Each plug-in supply in our rack unit needs an earth contact along its top, just inside the bay, which also holds it down on the floor. Design that contact.

The supply is 80 mm wide with a flat metal top. Between it and the cover above there is 1.08 mm. Measured inward from the bay mouth, the cover's bare underside is free from 2 mm on. When a bay is empty, a closing plate offers a top surface 72 mm wide that ends 19.8 mm in, and the contact has to reach that as well.

Supplies slide in from the mouth and out again, and neither direction may snag. The whole push is limited to 100 N and the connector needs most of it, so keep the drag under 10 N. Three bays a unit make 6,000 a year.

I make this a row of leaf springs from one strip of 0.15 mm stainless spring steel 301, formed in a progressive die. A 6 mm foot is stuck to the cover with conductive tape.

Seven fingers, 8 mm wide at 10 mm pitch, span 68 mm and so fit the 72 mm plate. Each slopes down at 10.5° for 9 mm, away from the mouth, so an entering supply rides up the ramp. The last 2.5 mm turns back toward the cover and lets the supply leave without catching.

Free height is about 1.78 mm, so the 1.08 mm gap presses each finger by 0.7 mm. At 1.85 N/mm that is 1.3 N a finger and 9 N in all, with only a few newtons of drag. Root stress is about 390 MPa, low for this temper. With the foot 3 mm inside the mouth, contact falls 17.9 mm in, still on the closing plate.

The model, in CadQuery:

```python
"""Finger strip, drawn upside down: its foot lies on z = 0, the cover's underside, and z points down to the supply.
y = 0 is the foot's outer edge, 3 mm inside the bay mouth, and the fingers run inward, to -y."""

from math import cos, radians, sin, tan
import cadquery as cq

STRIP_T = 0.15
STRIP_R = 0.8
STRIP_FOOT = 6
FINGERS, FINGER_W, FINGER_PITCH, FINGER_L, FINGER_TIP, FINGER_SLOPE = 7, 8, 10, 9, 2.5, 10.5
STRIP_L, FINGER_ROOT = (FINGERS - 1) * FINGER_PITCH + FINGER_W, STRIP_FOOT - 1

a = radians(FINGER_SLOPE)
knee = cq.Vector(-STRIP_FOOT, STRIP_T / 2)
crest = knee + cq.Vector(-cos(a), sin(a)) * FINGER_L
tip = crest + cq.Vector(-cos(a), -sin(a)) * FINGER_TIP

# From the middle line to the upper face at each point
knee_up = cq.Vector(tan(a / 2), 1) * (STRIP_T / 2)
crest_up = cq.Vector(0, 1 / cos(a)) * (STRIP_T / 2)
tip_up = cq.Vector(-sin(a), cos(a)) * (STRIP_T / 2)

strip = (
    cq.Workplane("YZ")
    .polyline([
        cq.Vector(0, 0),
        knee - knee_up,
        crest - crest_up,
        tip - tip_up,
        tip + tip_up,
        crest + crest_up,
        knee + knee_up,
        cq.Vector(0, STRIP_T),
    ])
    .close()
    .extrude(STRIP_L / 2, both=True)
)

# Bends: STRIP_R inside, one thickness more outside
for corner, radius in [
    (knee + knee_up, STRIP_R),
    (knee - knee_up, STRIP_R + STRIP_T),
    (crest - crest_up, STRIP_R),
    (crest + crest_up, STRIP_R + STRIP_T),
]:
    strip = (
        strip.edges("|X")
        .edges(cq.selectors.NearestToPointSelector((0, corner.x, corner.y)))
        .fillet(radius)
    )

gaps = (
    cq.Workplane("XY", origin=(0, -FINGER_ROOT - 20 / 2, 0))
    .rarray(FINGER_PITCH, 1, FINGERS - 1, 1)
    .box(FINGER_PITCH - FINGER_W, 20, 5)
)

result = strip.cut(gaps)
```
